A robot's wrist tilts between two fork cheeks. A reducer in one cheek drives it and fixes its position along the tilt axis. In the other cheek we need a housing for a ball bearing, which must not fix it a second time.

Measure from the wrist centre, outward along the axis. The cheek has a Ø63 bore from 43 to 54 mm and six M4 threads on Ø71 in its outer face, at 54 mm. The bearing is a sealed 25 × 37 × 7 mm, already pressed on the wrist's trunnion at 50 to 57 mm. The trunnion goes on to 71 mm at Ø24.6 and turns; a belt pulley begins at 72 mm.

The radial load is 350 N at most. The housing goes on over the bearing, from outside, before the pulley, whose rim is Ø35. 800 a year.

The bearing must be held radially but not forced to a place along the axis, so its seat is longer than the bearing. The bore is 37.02 mm and runs from 48 to 58.5 mm. The bearing ends at 57, which leaves 1.5 mm before the shoulder, and the outer ring finds its own place before its retaining compound sets.

The load is small: 350 / (37 × 7) = 1.4 MPa in the seat. Aluminium 6061-T6 is ample, and everything is round, so the ring is turned and drilled.

A spigot 6 mm long, with 0.04 mm of play, centres it in the cheek. A Ø79 × 4 mm flange takes the six screws. The seat is deeper than spigot and flange together, so a Ø46 boss carries on to 61 mm, with a 4.5 mm wall round the seat. Its end closes to a 33 mm opening, which forms the shoulder behind the outer ring and stays 4 mm clear of the trunnion. The pulley is 11 mm farther out.

The model, in FreeCAD:

```python
"""Support ring."""

import math
import FreeCAD as App
import Part
from FreeCAD import Vector


def polar(radius, degrees):
    return radius * math.cos(math.radians(degrees)), radius * math.sin(math.radians(degrees))


def circle_of(count, d, start=0.0):
    return [polar(d / 2, start + 360 * k / count) for k in range(count)]


PLAY = 0.04
SLIP = 0.02
LEAD_IN = 0.5
CLEARANCE = {3: 3.4, 4: 4.5, 5: 5.5, 6: 6.6, 8: 9, 10: 11, 12: 13.5, 14: 15.5}
SW17_FLANGE = 79
SW17_BODY = 63
B6805 = (25, 37, 7)
FORK_FLOOR = 54
SUPPORT_BEARING = 50
SUPPORT_FLOAT, SUPPORT_END = 1.5, 61  # the J5 reducer alone locates the tilt body along its axis
SUPPORT_SCREW, SUPPORT_GRIP = 4, 4
SUPPORT_POINTS = circle_of(6, 71, 30)


def chamfered(profile):
    """A turned profile of (diameter, z) or (diameter, z, chamfer) with its chamfers drawn out."""
    points = []
    for k, (d, z, *c) in enumerate(profile):
        for other in (profile[k - 1], profile[(k + 1) % len(profile)]) if c else ():
            share = c[0] / math.hypot((other[0] - d) / 2, other[1] - z)
            points.append((d + (other[0] - d) * share, z + (other[1] - z) * share))
        points += [] if c else [(d, z)]
    return points


def half_section(profile):
    """The sketch of a turned piece, for revolving about z."""
    points = [Vector(d / 2, 0, z) for d, z in chamfered(profile)]
    return Part.Face(Part.makePolygon(points + points[:1]))


SUPPORT_PROFILE = [(B6805[1] + SLIP, 48, LEAD_IN), (SW17_BODY - PLAY, 48, LEAD_IN), (SW17_BODY - PLAY, FORK_FLOOR), (SW17_FLANGE, FORK_FLOOR),
                   (SW17_FLANGE, FORK_FLOOR + SUPPORT_GRIP, LEAD_IN), (46, FORK_FLOOR + SUPPORT_GRIP), (46, SUPPORT_END, LEAD_IN), (33, SUPPORT_END, LEAD_IN),
                   (33, SUPPORT_BEARING + B6805[2] + SUPPORT_FLOAT), (B6805[1] + SLIP, SUPPORT_BEARING + B6805[2] + SUPPORT_FLOAT)]  # the bearing finds its own place

piece = half_section(SUPPORT_PROFILE).revolve(Vector(0, 0, 0), Vector(0, 0, 1), 360)
screws = [Part.makeCylinder(CLEARANCE[SUPPORT_SCREW] / 2, SUPPORT_GRIP + 2, Vector(x, y, FORK_FLOOR - 1)) for x, y in SUPPORT_POINTS]

result = piece.cut(screws)
Part.show(result)
```
